A cabinet door turns on a steel pin at top and bottom. Beside each pin a steel peg runs in a curved slot and stops the door when open. The door must come off with floor and roof in place, so pin and peg have to be withdrawn together, into the cabinet. Your part carries the two.

From the hinge axis, on the inner face of the door's 12 mm rib:

- Pin: plain steel, 8 m6 x 26; the rib's bore for it is 8.03 mm.
- Peg: the same size, 30 mm away; bore 8.3 mm.
- M5 thread in the rib, midway between them.
- The rib is 18 mm wide around the peg.

Both must reach 8 mm past the rib. A door thrown open can put 430 N on one peg. There are two doors to a robot, so 240 a year.

Pin and peg are 26 mm long, the rib takes 12 mm and 8 mm must show beyond it. That leaves 6 mm for the plate. The hinge pin fits its bore closely, so the rib takes its side load. The peg has 0.15 mm of room all round and bends only about 0.01 mm under 430 N, so the plate has to hold it, unless the plate slips under its screw and lets the peg lean on the rib. At worst the load acts at the peg's tip, 23 mm from the middle of the plate's thickness. That is 9.9 N m, and presses the edge of the peg's 8 x 6 mm seat with about 215 MPa. Aluminium 6061-T6 yields at 240 MPa or more, so it is enough.

I laser cut it and ream both holes to 7.98 mm, which grips an m6 pin. The 30 mm spacing needn't be perfect, as the peg's bore in the rib has 0.3 mm of play.

The outline is a round-ended bar, 46 x 16 mm. It stays within the rib's 18 mm and leaves 4 mm of metal around each pin. A 5.5 mm hole in the middle takes the one M5 screw. With that out, plate, pin and peg draw inward as one piece and the door is free. The plate is symmetrical, so one part serves all four corners.

The model, in build123d:

```python
"""Pin plate. Carries hinge pin and stop peg through the rib; with its screw out it draws both, and the leaf comes away"""

from build123d import *

PRESS = 0.02
PEG_R = 30
DOOR_PIN = 8
PIN_PLATE_T = 6
PIN_PLATE_W = 16
CLEAR = {3: 3.4, 4: 4.5, 5: 5.5, 6: 6.6, 8: 9, 10: 11}
FAR = 2000


def rounds(plane, points, d, start, stop, mode=Mode.ADD):
    with BuildSketch(plane.offset(start)) as circles:
        with Locations(*points):
            Circle(d / 2)
    extrude(circles.sketch, stop - start, mode=mode)


def holes(plane, points, d, start=-FAR, stop=FAR):
    rounds(plane, points, d, start, stop, Mode.SUBTRACT)


def pads(plane, points, w, h, r, start, stop, mode=Mode.ADD):
    with BuildSketch(plane.offset(start)) as outline:
        with Locations(*points):
            if 2 * r < min(w, h):
                RectangleRounded(w, h, r)
            else:
                SlotOverall(max(w, h), min(w, h), rotation=90 * (h > w))
    extrude(outline.sketch, stop - start, mode=mode)


with BuildPart() as plate:
    pads(Plane.XY, [(PEG_R / 2, 0)], PEG_R + PIN_PLATE_W, PIN_PLATE_W, PIN_PLATE_W / 2, 0, PIN_PLATE_T)
    holes(Plane.XY, [(0, 0), (PEG_R, 0)], DOOR_PIN - PRESS)
    holes(Plane.XY, [(PEG_R / 2, 0)], CLEAR[5])

result = plate.part
```
